At the parked end of its swing, a hard drive's coil fork comes to rest against a soft stop. Heights count from a seat in the base, which has a hole 2 mm across and 2 deep. Straight above it, a steel yoke with a 3.2 mm hole spans 5.4 to 7.0, and a cover lies at 8.2. The fork's flat side touches between 1.4 and 3.3, at 1.6 mm from the hole's axis and with a lever of 12.5 mm about the fork's pivot. The coil can press it on with 34 N·mm, and a latch magnet keeps a light pull on it for years. It must go in last, from above, without tools, and give off no dust. Yearly 2,000,000.

A soft stop that also fastens itself can be one moulding, so I use TPU: it gives under the fork and is tough enough to snap in.

The pin is held at both ends. Its foot, 1.95 mm across and 1.6 long, stands in the base, and its shank of 3.26 mm sits tight in the yoke's 3.2 hole. Just under the yoke a barb widens to 3.8 mm, with a slope below it for pushing in. It is soft enough to strip from the mould.

The coil's 34 N·mm at 12.5 mm is 2.7 N. On a 5.4 mm span that bends the 3.2 mm pin with about 1.1 MPa, little for TPU. How it takes a hard hit needs a test.

A bore of 1.4 mm from the top lets the barb squeeze in. It ends at 3.3, so the pin is solid where the fork strikes. The head is 1.0 high and stays 0.2 under the cover; one side of it is cut flat.

CAD program (OpenSCAD, mm):

```openscad
// Outer stop, upright on the hole's axis. The seat in the base is at z = 5.6 here, so take 5.6 off for heights from the seat.

$fn = 96;

FORK_Z = 7;
FORK_T = 1.9;
YOKE_T = 2;
UPPER_YOKE_Z = 11;
YOKE_STEP = 0.4;
STOP_D = 3.2;
STOP_HEAD_D = 5.2;
STOP_HEAD_H = 1;
STOP_BORE = 1.4;
STOP_SEAT_Z = 5.6;
STOP_BARB = 0.3;
SPIGOT_D = 2;

// The radius left after the given length, narrowing by the draft angle.
function drafted(r, length, angle) = r - length * tan(angle);

STOP_HOLE_DEPTH = 2;

head = UPPER_YOKE_Z + YOKE_T - YOKE_STEP;
top = head + STOP_HEAD_H;
shank_r = (STOP_D + 0.06) / 2;  // tight in the yoke
barb_r = STOP_D / 2 + STOP_BARB;
barb_z = UPPER_YOKE_Z - 1;
spigot_r = (SPIGOT_D - 0.05) / 2;
spigot_z = STOP_SEAT_Z - STOP_HOLE_DEPTH + 0.4;
bore_z = FORK_Z + FORK_T;

module stop() {
    difference() {
        rotate_extrude()
            polygon([
                [0, spigot_z],
                [spigot_r, spigot_z],
                [spigot_r, STOP_SEAT_Z],
                [drafted(shank_r, UPPER_YOKE_Z - STOP_SEAT_Z, 0.6), STOP_SEAT_Z],
                [drafted(shank_r, UPPER_YOKE_Z - barb_z, 0.6), barb_z],
                [drafted(barb_r, UPPER_YOKE_Z - barb_z, 15), barb_z],  // snaps out under it
                [barb_r, UPPER_YOKE_Z],
                [shank_r, UPPER_YOKE_Z],
                [shank_r, head],
                [STOP_HEAD_D / 2, head],
                [STOP_HEAD_D / 2, top],
                [STOP_BORE / 2, top],
                [drafted(STOP_BORE / 2, top - bore_z, 1), bore_z],
                [0, bore_z],
            ]);
        translate([STOP_HEAD_D - 0.4, 0, head])
            cube([STOP_HEAD_D, STOP_HEAD_D, 4], center = true);
    }
}

stop();
```
